Two small jaws grip a rod in a piezo drive. This part squeezes them together, and the squeeze decides how much the drive can hold.

- Force: about 33 N across the jaws
- Jaws: together Ø5, with a groove Ø4.6 and 0.85 mm wide round both; they close along one diameter
- Fitted from the side, with the jaws already in place, and must not work loose
- Room: Ø8.9 around the rod's axis, set by a screw tip; a fixed rib is 1.1 mm above the groove's lower wall
- Shaken with the jaws at up to 200 fast pulses a second, so it should be light
- 4 K to 300 K, vacuum, non-magnetic, no grease
- Quantity: 360 a year

Side fitting in a narrow groove calls for a flat C-shaped clip. Beryllium copper keeps its spring at 4 K and is non-magnetic. I laser-cut the clip from 0.8 mm mill-hardened strip, which drops into the 0.85 mm groove, and wire-erode the gap, since that size sets the force.

The free gap is 4.46 mm at its middle, so the Ø4.6 groove opens it by 0.14 mm for about 33 N. The back is 1.3 mm wide and the arms taper toward the ends, where the bending is less. At the back the stress is 33 × 3.35 / (0.8 × 1.3² / 6) = about 490 MPa. It rises to about 770 MPa as the clip is pushed on, against a yield of 950.

Each nose has a shallow vee. Its edges stand closer than its middle, at 4.38 mm, so the clip clicks over the jaws and centres itself. The outside is Ø8, clear of the screw tip.

The part in OpenSCAD (millimetres):

```openscad
// Jaw spring.

$fn = 96;

GROOVE_D = 4.6;

// clears the side screws all round
CLIP_D = 8;
CLIP_W = 1.3;
CLIP_TAPER = 0.7;
CLIP_T = 0.8;
CLIP_SET = 0.14;
NOSE_W = 1.8;
NOSE_VEE = 0.04;

stock = 0;

// Outline between the jaw spring's noses, whose shallow vees click over the jaws.
module nose_gap(stock = 0) {
    y = (GROOVE_D - CLIP_SET) / 2 - stock;
    vee = [[NOSE_W, y - 2 * NOSE_VEE], [0, y], [-NOSE_W, y - 2 * NOSE_VEE]];
    polygon([for (side = [1, -1]) for (p = vee) side * p]);
}

module spring() {
    linear_extrude(CLIP_T)
        difference() {
            intersection() {
                union() {
                    difference() {
                        translate([-CLIP_D, -CLIP_D])
                            square([CLIP_D, 2 * CLIP_D]);
                        translate([CLIP_TAPER, 0])
                            circle(CLIP_D / 2 - CLIP_W + CLIP_TAPER);
                    }
                    square([NOSE_W, 2 * CLIP_D], center = true);
                }
                circle(CLIP_D / 2);
            }
            nose_gap(stock);
        }
}

spring();
```
